Design the floor plate of a five-inch FPV quadcopter. Datum: craft centre, x left, y aft, mm.

Four arm roots lie on top, leaving at 35.5° to the x axis. M3 screws from below clamp them at (±15.25, ±15.25) and (±29.5, ±27). Support them to about 47 from the centre.

The camera cage stands on M3 screws at (±13.5, −68.3), which must centre it, and (±13.5, −74.3). A soft bumper lies flat under both pairs. Tail posts take M3 screws at (±13.5, 77). A video transmitter needs M2 on 20 x 20 around y = 56.

A hex key of up to 2 mm must reach screws above at (±17, 27.5), (±10, ±10) and (±7.8, −38.8).

Each arm brings 16 N upward and 1.0 N m. Allow 50 N of lift at the tail posts. Expect wet grass and crashes. Keep it light and cheap; 1,500 a year.

Everything that mates with this plate is flat, so I rout it from 3 mm phenolic laminate, which is cheap and insulates the transmitter. It measures about 161 x 77 mm.

Four lobes carry the arm roots past their outer screws. From there the plate narrows to 31 mm toward the nose and 29 mm toward the tail. Four windows with 3 mm corners save mass.

The tail strip is weakest at y = 46, where a window and two M2 holes leave 13.6 mm. The 50 N lift gives 50 × 31/(13.6 × 3²/6) = 76 MPa, against about 100 MPa for the laminate.

The cage screws at y = −68.3 get 90° countersinks, 6.9 mm wide, from below. They centre the cage and leave a flat face for the bumper. All other M3 holes are plain 3.2 mm, which also passes a 2 mm key. Both outer edges have a 0.4 mm chamfer.

The model, in FreeCAD:

```python
"""Bottom plate."""

import math

import FreeCAD as App
import Part
from FreeCAD import Vector

M3_CLEAR = 3.2
M2_CLEAR = 2.2
EDGE = 0.4  # chamfer on routed edges
BOTTOM_T = 3
CLAMP_SCREW = (29.5, 27)
STACK = 30.5  # flight stack pattern, 30.5 x 30.5
SMALL_STACK = 20  # 20 x 20 board pattern, for the M3 screws above that a key must reach and for the transmitter's M2 screws
STACK_SCREW = (STACK / 2, STACK / 2)
POST_X = 13.5
MIDDLE_POST = (17, 27.5)
REAR_POST = (POST_X, 77)
CAGE_FOOT = (POST_X, -68.3)  # a sunk screw centres the cheek and clamps it straight to the bottom plate
BUMPER_SCREW = (POST_X, -74.3)  # the cheek's second screw, which also carries the chin bumper
VIDEO_BAY_Y = 56
ROOT_BEND = (31, 17.3, 60)
LOBE = [(21.4, 1.5, 2), ROOT_BEND, (38.6, 25.4, 1.5), (32.7, 37, 2), (21, 33.3, 8)]
BOTTOM_NOSE = [(8.6, -76.5, 2), (11, -78.8, 2), (15.5, -78.8, 2), (18.2, -75.8, 2), (18.2, -67.2, 2), (15.6, -63.5, 3), (15.6, -35, 3)]
BOTTOM_TAIL = [(14.5, 36, 3), (14.5, 59, 20), (17.5, 73, 4), (17.5, 80, 2), (15, 82.5, 2), (10, 82.5, 2), (7, 78, 2)]
BOTTOM_WINDOWS = [(-62, 14, 16), (-46.5, 14, 9), (0, 11, 11), (VIDEO_BAY_Y, 11, 24)]  # y, width, length
PLATE_WINDOW_R = 3
CSK_D = 6.9  # for ISO 10642 M3
USB_Y = -38.8
BOARD_SCREW_X = 7.8


def outline(corners):
    """A face through corners (u, v, radius)."""
    points = [Vector(c[0], c[1], 0) for c in corners]
    arcs = []
    for i, p in enumerate(points):
        r = corners[i][2]
        u = (points[i - 1] - p).normalize()
        v = (points[(i + 1) % len(points)] - p).normalize()
        half = u.getAngle(v) / 2
        setback = r / math.tan(half)
        middle = (u + v).normalize() * (r / math.sin(half) - r)
        arcs.append((p + u * setback, p + middle, p + v * setback))
    edges = []
    for i, arc in enumerate(arcs):
        edges.append(Part.LineSegment(arcs[i - 1][2], arc[0]).toShape())
        edges.append(Part.Arc(*arc).toShape())
    return Part.Face(Part.Wire(edges))


def flipped(corners):
    return [(-c[0], *c[1:]) for c in reversed(corners)]


def fore(corners):
    return [(c[0], -c[1], *c[2:]) for c in reversed(corners)]


def whole(half):
    return [*half, *flipped(half)]


def pair(place):
    return [place, (-place[0], *place[1:])]


def four(place):
    return [(sx * place[0], sy * place[1]) for sy in (-1, 1) for sx in (1, -1)]


def break_edges(part, z):
    """The outer edges of a plate's face at height z."""
    return [e for e in part.Edges if all(abs(v.Z - z) < 0.01 for v in e.Vertexes)]


SMALL_STACK_HOLES = four((SMALL_STACK / 2, SMALL_STACK / 2))
SUNK_HOLES = [*pair(MIDDLE_POST), *SMALL_STACK_HOLES]  # plain in this plate; through each, and through the arm on top, a key reaches a sunk screw above
BOTTOM_OUTLINE = whole([*BOTTOM_NOSE, *fore(LOBE), *LOBE, *BOTTOM_TAIL])
ARM_SCREWS = [*four(CLAMP_SCREW), *four(STACK_SCREW)]
DRIVER_HOLES = pair((BOARD_SCREW_X, USB_Y))  # a key reaches the USB board's screws through them
BOTTOM_HOLES = [*ARM_SCREWS, *SUNK_HOLES, *pair(BUMPER_SCREW), *pair(REAR_POST), *DRIVER_HOLES]
VIDEO_HOLES = [(x, y + VIDEO_BAY_Y) for x, y in SMALL_STACK_HOLES]


def bottom_windows():
    windows = []
    for y, width, length in BOTTOM_WINDOWS:
        x0, y0, y1 = width / 2, y - length / 2, y + length / 2
        windows.append(outline([(px, py, PLATE_WINDOW_R) for px, py in [(-x0, y0), (x0, y0), (x0, y1), (-x0, y1)]]))
    return windows


plate = outline(BOTTOM_OUTLINE).extrude(Vector(0, 0, BOTTOM_T))
plate = plate.makeChamfer(EDGE, break_edges(plate, 0) + break_edges(plate, BOTTOM_T))

cutters = [window.extrude(Vector(0, 0, BOTTOM_T)) for window in bottom_windows()]
cutters += [Part.makeCylinder(M3_CLEAR / 2, BOTTOM_T, Vector(x, y, 0)) for x, y in BOTTOM_HOLES + pair(CAGE_FOOT)]
cutters += [Part.makeCylinder(M2_CLEAR / 2, BOTTOM_T, Vector(x, y, 0)) for x, y in VIDEO_HOLES]
plate = plate.cut(cutters)
plate = plate.cut([Part.makeCone(CSK_D / 2, 0, CSK_D / 2, Vector(x, y, 0)) for x, y in pair(CAGE_FOOT)])

result = plate
Part.show(result)
```
